- Job: carries the outboard half of a track's belt on a drive sprocket, centres the sprocket on its hub and keeps it there.
- Datum: outboard face of the toothed star, z outward.
- Belt: inner face on a 98 mm circle, edge at z 25.
- Hub: round corners 38 mm across, ending at z 5. It has four M4 threads on a 29 mm circle, one in line with a star hole.
- Flanged steel sleeves go on the hub's screws: 6 mm shank, 7 mm long, under a flange 9 x 1 mm. Cap heads are 7 x 4 mm.
- Shaft washer, 19 mm across, with its screw: z 5 to 11.3.
- Nine M4 cap screws on an 80 mm circle clamp flange and star together.
- Load: 350 N radially; the star takes the torque.
- Mud and wash water; 300 a year.

Acetal creeps under a clamped screw, and that settles the middle of this part. The web is 7 mm thick, exactly the sleeves' length, so the hub's screws clamp steel on steel and stay tight.

The flange is turned from a slug. A 38.1 mm bore, 5 mm deep, fits over the hub's corners and centres the sprocket. The web then rests on the hub's end. A 20 mm hole through it clears the shaft's washer.

Outside the web a recess, 46 mm across and 6 mm deep, hides the four heads: sleeve flange and head make 5 mm. The nine clamping heads sit flush in counterbores 4 mm deep, with 14 mm of plastic under them. Nothing sticks out to catch on a ledge.

The rim is 98 mm across and 18 mm wide, and supports most of the belt's outer half.

The model, in CadQuery:

```python
"""Outer flange."""

import cadquery as cq

CLEAR = {2: 2.4, 2.5: 2.9, 3: 3.4, 4: 4.5, 5: 5.5, 6: 6.6}
SPROCKET_D = 98
WHEEL_W = 52
TRACK_Y = 157
GROOVE_W = 16
SPROCKET_TEETH = 9
FLANGE_PCD = 80
HUB_PCD = 29
HUB_D = 38
HUB_L = 22
LIMITER = (6, 9, 1)
HUB_Y = 148

FLANGE_T = (WHEEL_W - GROOVE_W) / 2
HUB_RECESS = 6

seat, web = HUB_Y + HUB_L - TRACK_Y - GROOVE_W / 2, FLANGE_T - HUB_RECESS
hub_r, rim_r = (HUB_D + 0.1) / 2, SPROCKET_D / 2

section = [
    (hub_r, 0.5),
    (hub_r + 0.5, 0),
    (rim_r - 0.5, 0),
    (rim_r, 0.5),
    (rim_r, FLANGE_T - 1),
    (rim_r - 1, FLANGE_T),
    (46 / 2 + 1, FLANGE_T),
    (46 / 2, FLANGE_T - 1),
    (46 / 2, web),
    (20 / 2, web),
    (20 / 2, seat),
    (hub_r, seat),
]

result = (
    cq.Workplane("XZ")
    .polyline(section)
    .close()
    .revolve(360, (0, 0), (0, 1))
    .faces(">Z")
    .workplane(origin=(0, 0, 0))
    .tag("top")
    .polarArray(FLANGE_PCD / 2, 0, 360, SPROCKET_TEETH)
    .cboreHole(CLEAR[4], 8, 4)
    .workplaneFromTagged("top")
    .polarArray(HUB_PCD / 2, 0, 360, 4)
    .hole(LIMITER[0] + 0.1)
)
```
